A drone's leg ends in a joint between a level skid and a strut that leans 23° from upright, square to the skid. The joint is two identical halves, turned 180° about the strut; design one.

Datum: the skid's axis (y) where the strut's axis (z) meets it. The skid is a 12 mm tube with M3 cross holes at y = ±18. The strut is an 18 mm tube that starts at z = 8, with M3 cross holes at z = 18 and 34. All holes run along x. Foam on the skid begins 102 mm from the datum.

A hard landing brings 250 N up through the joint. A landing on one end of the skid puts 90 N there, 151 mm from the datum, and tries to tilt the skid on the strut and to twist it about the strut. The joint sits close to the ground, in dust and stubble. Crews open it to change a bent tube. 400 a year.

Ninety newtons at 151 mm is 13.6 N m, and the joint must pass it from one thin tube to the other. Since the strut leans 23°, 12.5 N m of this tilts the skid and 5.3 N m twists it about the strut. I sinter the half in PA12; no mould would pay at 400 a year.

The skid lies in a barrel 52 mm long with a 3 mm wall. Over that length the whole moment presses with about 2.5 MPa. The strut's sleeve reaches up to 42 mm, with a 2.5 mm wall, and sees about 3.6 MPa from the tilt. The twist goes into the two strut bolts: with no help from the clamping, they press on the nylon with about 14 MPa. Sintered nylon breaks at about 45.

The corner between barrel and sleeve would be the weak place. A triangular web, 8 mm thick across both halves, fills it and spreads 22 mm to each side at the foot.

The halves stop 1 mm apart, so the four bolts squeeze the tubes and not plastic on plastic. Bosses of 9 mm give heads and nuts flat seats. The half is symmetrical fore and aft, so one shape serves both sides.

The part in CadQuery (millimetres):

```python
"""Tee half. The skid runs along y through the origin; this half lies toward +x."""

import cadquery as cq

m3_clear = 3.4
leg_l = 365
strut_d = 18
strut_end = 357
tee_d, tee_h, tee_taper, tee_barrel_d, tee_barrel_l, tee_slit = 23, 42, 10, 18, 52, 1  # sintered nylon wants stouter walls than a moulded tee
tee_bolt_z = (18, 34)
tee_bolt_y = 18
tee_seats = (12, 9.5)
tee_boss_d = 9
tee_web, tee_web_t = (22, 34), 8  # half its foot, and its height
skid_d = 12


def along_y(d, length):
    """A round bar along y, centred on the origin."""
    return cq.Workplane("XZ", origin=(0, length / 2, 0)).circle(d / 2).extrude(length)


# (y, z) of the bolts
tee_bolts, skid_bolts = [(0, z) for z in tee_bolt_z], [(y * tee_bolt_y, 0) for y in (1, -1)]

barrel = along_y(tee_barrel_d, tee_barrel_l).faces("|Y").edges().chamfer(1)

socket = (
    cq.Workplane("XZ")
    .polyline([
        (0, 0),
        (-(tee_barrel_d / 2 - 0.5), 0),
        (-tee_d / 2, tee_taper),
        (-tee_d / 2, tee_h - 1),
        (-(tee_d / 2 - 1), tee_h),
        (0, tee_h),
    ])
    .close()
    .revolve(360, (0, 0), (0, 1))
)

# the web takes a landing on one end of the skid
foot, high = tee_web
web = (
    cq.Workplane("YZ")
    .polyline([
        (-foot, 0),
        (foot, 0),
        (foot, tee_barrel_d / 2 - 2),
        (strut_d / 2, high),
        (-strut_d / 2, high),
        (-foot, tee_barrel_d / 2 - 2),
    ])
    .close()
    .extrude(tee_web_t / 2, both=True)
)

part = barrel.union(socket).union(web)
for seat, bolts in zip(tee_seats, (tee_bolts, skid_bolts)):
    bosses = (
        cq.Workplane("YZ", origin=(seat, 0, 0))
        .pushPoints(bolts)
        .circle(tee_boss_d / 2)
        .extrude(-tee_seats[1] / 2)
    )
    part = part.union(bosses)

strut = cq.Workplane("XY", origin=(0, 0, leg_l - strut_end)).circle(strut_d / 2).extrude(tee_h)
bolt_holes = cq.Workplane("YZ").pushPoints(tee_bolts + skid_bolts).circle(m3_clear / 2).extrude(tee_d)

result = (
    part.cut(along_y(skid_d, tee_barrel_l + 2))
    .cut(strut)
    .copyWorkplane(cq.Workplane("YZ", origin=(tee_slit / 2, 0, 0)))
    .split(keepTop=True)
    .cut(bolt_holes)
)
```
